This is the measuring piston of a 2 to 20 µL pipette. In 15 mm of travel it must sweep 20.5 µL, and it then goes 3 mm further to clear the tip.

Take the lower face of its plastic cap as datum. The cap is moulded round the piston's top 5 mm and must never slip; it pulls the piston back against at most 2 N of seal drag. With the piston drawn up to the full 20 µL, the seal's lip is 24.8 mm below the datum. The volume screw can go one turn past that, which lifts the piston 0.75 mm more, and the piston must still pass through the lip. The lip is bored 0.01 mm under the piston's size and runs dry. Below it the air passage narrows from 3.3 mm to 2.6 mm over the next 21 mm.

Sample vapour reaches the piston. The seal is pushed over its lower end at assembly. We build 20,000 a year.

Sweep over travel gives the area: 20.5 / 15 = 1.37 mm², so the diameter is 1.32 mm. A dry lip with only 0.01 mm of squeeze needs a round, smooth rod, so the piston is turned, ground and polished. 316 stainless stands the vapour.

The length is 33 mm: 5 mm in the cap, 24.8 mm to the lip and 3.2 mm beyond it at the full setting. One turn higher, 2.45 mm is still beyond it, of which the taper takes 0.4 mm. Bending is no concern. Even as a column free at one end, 28 mm of this rod buckles at about 90 N, against 2 N of drag.

A groove 0.8 mm wide and 0.15 mm deep, 1.2 mm from the top, fills with the cap's plastic and locks it on. At the lower end a slim taper, 0.15 mm a side over 0.4 mm, leads into the lip without cutting it. Between the two the rod stays a plain cylinder, which is easy to grind.

The model, in build123d:

```python
"""Piston, upright: z = 0 is its lower end, and the datum, the cap's lower face, is at z = 28."""

from build123d import *

PISTON_D = 1.32
PISTON_L = 33


def turned(*profile, mode=Mode.ADD, start=0, arc=360):
    """Revolves an outline of (radius, z) about Z."""
    with BuildSketch(Plane.XZ.rotated((0, 0, start))) as outline:
        Polygon(*profile, align=None)
    return revolve(outline.sketch, Axis.Z, arc, mode=mode)


r = PISTON_D / 2
with BuildPart() as piston:
    turned((0, 0), (r - 0.15, 0), (r, 0.4), (r, PISTON_L - 2), (r - 0.15, PISTON_L - 2), (r - 0.15, PISTON_L - 1.2), (r, PISTON_L - 1.2), (r, PISTON_L), (0, PISTON_L))

result = piston.part
```
